The rotor core of a servo motor wants a ring at each end that clamps the sheets, stops the magnets from creeping out and offers places to correct the balance. Two to a motor, 6,000 a year.

From the core's end face outward: the shaft seat is 36.08 mm h6. At the front a 40 mm collar stands exactly 5 mm from the core; at the rear the seat ends after 6.5 mm. The rings are shrunk on before the magnets are bonded.

Magnets lie on the core from radius 28.75 to 35.75 mm, north and south in turn, and end level with it. The finished rotor is 72 mm across and must pass a 74 mm bore. Speed is 2,000 rpm, temperature up to 120 °C, and the ring has to keep its grip there. It must not carry flux from one magnet to the next.

Flux rules out plain steel, because the ring lies across the magnets' ends. Brass is non-magnetic, heavy and quick to drill.

Bored 36 mm H7, the ring is about 0.04 to 0.08 mm tight on the shaft. At 100 K of heating brass grows 36 × 100 × 9 × 10⁻⁶ = 0.03 mm more than the steel, so it still grips at 120 °C.

Thickness is 5 mm, the space between collar and core. The outside is 66 mm: radius 33 covers more than half of the magnets' height and stays inside the 72 mm rotor.

Eight 5 mm holes on a 54 mm circle give a place for correction every 45°. Opening one to 6 mm, 3 mm deep, takes off about 0.22 g at 27 mm, or 6 g mm. The drill needs a stop at that depth: its point runs 1.8 mm ahead, and right behind the hole lie the core's sheets and, from radius 28.75 mm, the magnets' ends.

The ring is turned from hollow bar, faced to thickness and drilled. Chamfers of 0.5 mm help the hot ring over the seat.

The part in build123d (millimetres):

```python
"""Balance ring."""

from math import cos, radians, sin
from build123d import *

LEAD_IN = 0.5
SEAT_D = 36
RING_D, RING_T, BALANCE_PCD, BALANCE_HOLE_D, BALANCE_HOLES = 66, 5, 54, 5, 8


def polar(r, angle):
    return r * cos(radians(angle)), r * sin(radians(angle))


def bolt_circle(d, count, start=0):
    return [polar(d / 2, start + k * 360 / count) for k in range(count)]


BALANCE_SPOTS = bolt_circle(BALANCE_PCD, BALANCE_HOLES)


def make_ring(bore, d, height):
    with BuildPart() as ring:
        with BuildSketch():
            Circle(d / 2)
            Circle(bore / 2, mode=Mode.SUBTRACT)
        extrude(amount=height)
    return ring.part


with BuildPart() as ring:
    add(make_ring(SEAT_D, RING_D, RING_T))
    chamfer(ring.edges().filter_by(GeomType.CIRCLE), LEAD_IN)
    with Locations(*BALANCE_SPOTS):
        Hole(BALANCE_HOLE_D / 2)

result = ring.part
```
